- Shields three motor leads where they run along the top of a quadcopter's arm, under the propeller.
- The leads are 2.3 mm thick and lie side by side at 2.4 mm pitch.
- The arm is flat and 13 mm wide. Distances along it are from the motor's axis.
- The motor turns within 18.7 mm. The body's plates begin at 172 mm, and the leads must climb into the body just before them.
- Two screw heads, at 56 and 64 mm, come within 5.65 mm of the arm's centre line on one side.
- No holes may be made in the arm. The cover comes off when an arm is changed.
- Grit, stones and propeller wash; 8,000 a year.

The section is the same all along, so a polycarbonate channel is extruded and sawn into 130 mm lengths. Polycarbonate takes a flying stone without cracking.

The channel is 11 mm wide, which just passes the screw heads with 0.15 mm to spare, and 3.6 mm high. Walls of 1 mm leave 9 x 2.6 mm inside for leads that measure 7.1 x 2.3 mm. The top edges are bevelled, so there is less for grass to catch.

It lies from 31 to 161 mm. That leaves 12 mm free beside the motor and 11 mm before the body's plates, where the leads bend upward.

Double-sided tape under its edges holds it. There is no steady load but wind, and it peels off for repair.

The part in build123d (millimetres):

```python
"""Lead cover. x = 0 is its end by the body, 161 mm from the motor's axis, and x runs toward the motor; z = 0 is the taped underside."""

from build123d import *

COVER_W = 11
COVER_H = 3.6
COVER_WALL = 1
COVER_L = 130
COVER_SECTION = [(-COVER_W / 2, 0), (-COVER_W / 2, COVER_H - 0.8), (-COVER_W / 2 + 0.8, COVER_H), (COVER_W / 2 - 0.8, COVER_H), (COVER_W / 2, COVER_H - 0.8), (COVER_W / 2, 0),
                 (COVER_W / 2 - COVER_WALL, 0), (COVER_W / 2 - COVER_WALL, COVER_H - COVER_WALL - 0.3), (COVER_W / 2 - COVER_WALL - 0.3, COVER_H - COVER_WALL),
                 (-COVER_W / 2 + COVER_WALL + 0.3, COVER_H - COVER_WALL), (-COVER_W / 2 + COVER_WALL, COVER_H - COVER_WALL - 0.3), (-COVER_W / 2 + COVER_WALL, 0)]

with BuildPart() as cover:
    with BuildSketch(Plane.YZ):
        Polygon(*COVER_SECTION, align=None)
    extrude(amount=COVER_L, dir=(1, 0, 0))

result = cover.part
```
